- The metal root inside a moulded nylon propeller blade. It takes the blade's pull to the pivot.
- Number: 1,200 a year.
- Datum: the pivot's axis at mid-height of the eye; x along the tang, toward the tip.
- Pivot: a hardened bush, 11.96 mm in diameter, on which the blade swings freely. Washers lie at z = ±6.
- The blade round it: an eye of 32 mm; then a neck 37 mm wide and 10 thick at x = 35, 49 x 8 at x = 50, 58 x 6.7 at x = 67. The neck twists: at x = 67 its leading edge stands 13.5 mm above its trailing edge. So the core lies in it turned 4° about the pivot, toward the leading edge; laid straight, the tang's upper edge would break through the blade there. Nylon must cover the core on all sides, except in the eye's end faces and where a stepped 4 mm mould pin supports it from below and holds it at that angle by its edge.
- Loads: 3.44 kN along the blade at 4,000 rpm, so about 4° off x, and bending from up to 95 N of lift.
- Melted nylon is injected round it under pressure.
- Rain reaches the pivot.

A bearing surface for the bush comes first, so a sleeve of 17 mm fills the eye's full 12 mm height, with a reamed 12.1 mm bore. Its two walls together give 59 mm², or 58 MPa on average under the full pull.

From the sleeve a flat tang runs into the neck. Four 5.5 mm holes let the nylon through and key it along the whole length, not at one edge. At the first hole the tang is 23 mm wide and 2.5 thick; net of the hole, 3,440 / 43.6 = 79 MPa. Further out it gets thinner, but there the nylon shares the pull. 7075-T6 has ample margin for that, even with the peak at the hole's rim, and adds little mass to a turning part.

The tang narrows from 24 to 14 mm and ends at x = 77, past the thick neck. From x = 30 it also thins from below, down to 1 mm, so its stiffness fades out and the nylon doesn't bend over a step. It is milled from both sides, and hard anodising protects the bore against wear.

The model, in OpenSCAD:

```openscad
// Blade core.

$fn = 96;
eps = 0.01;

PIVOT_D = 12;
EYE_T = 12;
CORE_SLEEVE_D = 17;
CORE_T = 2.5;
CORE_R = 12;
CORE_ROUNDS = [[0, CORE_R], [45, 10.5], [70, 7]];  // x and radius of the arcs of the tang's outline
// the tang fills the thick neck, and thins from below to end in the wide blade
CORE_TAPER_X = 30;
CORE_END_X = CORE_ROUNDS[2][0] + CORE_ROUNDS[2][1];
CORE_END_T = 1;
CORE_PIVOT_D = PIVOT_D + 0.1;  // reamed
CORE_PIVOT_LEAD_IN = 0.3;      // chamfer at the bore's lower mouth
CORE_KEY_D = 5.5;
CORE_KEYS = [16, 30, 44, 58];  // x of the key holes

module core_tang() {
    hull()
        for (round = CORE_ROUNDS)
            translate([round[0], 0])
                circle(r = round[1]);
}

module core_taper() {
    rotate([90, 0, 0])
        linear_extrude(height = 2 * CORE_R + 2, center = true)
            polygon([
                [CORE_TAPER_X, -CORE_T / 2 - eps],
                [CORE_END_X + eps, -CORE_T / 2 - eps],
                [CORE_END_X + eps, CORE_T / 2 - CORE_END_T],
                [CORE_END_X, CORE_T / 2 - CORE_END_T],
                [CORE_TAPER_X, -CORE_T / 2]
            ]);
}

module pivot_bore() {
    cylinder(d = CORE_PIVOT_D, h = EYE_T + 2 * eps, center = true);
    translate([0, 0, -EYE_T / 2 - eps])
        cylinder(
            r1 = CORE_PIVOT_D / 2 + CORE_PIVOT_LEAD_IN + eps,
            r2 = CORE_PIVOT_D / 2,
            h = CORE_PIVOT_LEAD_IN + eps
        );
}

module blade_core() {
    difference() {
        union() {
            difference() {
                linear_extrude(height = CORE_T, center = true)
                    core_tang();
                core_taper();
            }
            cylinder(d = CORE_SLEEVE_D, h = EYE_T, center = true);
        }
        pivot_bore();
        for (x = CORE_KEYS)
            translate([x, 0, 0])
                cylinder(d = CORE_KEY_D, h = CORE_T + 2 * eps, center = true);
    }
}

blade_core();
```
